Batteries slide sideways into a drone by hand, often with gloves on. Each needs guiding at both ends and holding down in flight.

1. The battery is 288 mm long, 88 mm wide in the sliding direction and 25 mm high. It lies on a 5 mm pad on the deck and weighs 1.35 kg.
2. This part guides one end of it. Leave 0.5 mm of play at the end and 0.5 mm above.
3. It must catch a battery offered up to 2 mm off centre along its length, or 1.5 mm too high, and fit at either end of either battery.
4. It is fixed from below through a 3 mm deck with two 3.9 mm holes, 44 mm apart along the slide. Their line lies 4.5 mm beyond the battery's end face.
5. In a 3 g rebound the two guides share 40 N upward.
6. Outdoor use, -20 to 50 °C. 400 a year.

A wall with a lip over the battery does both jobs. The wall is 84 mm long and 8 mm thick. The lip's underside is 30.5 mm above the deck: 5 for the pad, 25 for the battery and 0.5 of play. It reaches 6 mm inward, which covers the battery by 5.5 mm.

Both ends lead in: the wall tapers back 3 mm over 10 mm, and the lip's underside rises 1.25 mm over the same length. With equal ends, one shape fits all four places.

Two 2.7 mm pilot holes, 12 mm deep, take 3.5 × 13 mm thread-forming screws, which reach 10 mm into the nylon beyond the deck.

PA12 is tough and slides well. The lip and the tapers would need a mould with some care; powder printing makes them without a tool, which suits 400 small pieces.

The model, in build123d:

```python
"""Pack rail. The pack slides along x, on the -y side of it; both ends lead it in."""

from build123d import *

BATTERY = (88, 288, 25)
BATTERY_PAD = 5
RAIL, RAIL_LIP, RAIL_PLAY, RAIL_LEAD, RAIL_SCREWS, RAIL_PILOT = (84, 8), (6, 2.5), 0.5, (10, 3), 22, (2.7, 12)
RAIL_H = BATTERY_PAD + BATTERY[2] + RAIL_PLAY
LOW = (Align.CENTER, Align.CENTER, Align.MIN)
UP = (0, 0, 1)


def aim(at, along):
    """A place whose z points along the given way."""
    return Plane(origin=at, z_dir=along).location


def peg(at, along, d, length, mode=Mode.ADD):
    with Locations(aim(at, along)):
        Cylinder(d / 2, length, align=LOW, mode=mode)


def bore(at, along, d, depth):
    peg(at, along, d, depth, Mode.SUBTRACT)


def block(low, high, mode=Mode.ADD):
    with Locations(low):
        Box(*(b - a for a, b in zip(low, high)), align=Align.MIN, mode=mode)


(length, wide), (lip, thick), (run, lead) = RAIL, RAIL_LIP, RAIL_LEAD
with BuildPart() as rail:
    with BuildSketch():
        Rectangle(length, wide, align=(Align.CENTER, Align.MIN))
        for s in (-1, 1):
            Polygon((s * length / 2, lead), (s * length / 2, 0), (s * (length / 2 - run), 0), align=None, mode=Mode.SUBTRACT)
    extrude(amount=RAIL_H + thick)
    with BuildSketch(Plane.XZ):
        Polygon((run - length / 2, RAIL_H), (length / 2 - run, RAIL_H), (length / 2, RAIL_H + thick / 2), (length / 2, RAIL_H + thick), (-length / 2, RAIL_H + thick), (-length / 2, RAIL_H + thick / 2), align=None)
    extrude(amount=lip)
    block((-length / 2, 0, RAIL_H + thick / 2), (length / 2, wide, RAIL_H + thick))
    for s in (-1, 1):
        bore((s * RAIL_SCREWS, wide / 2, 0), UP, *RAIL_PILOT)

result = rail.part
```
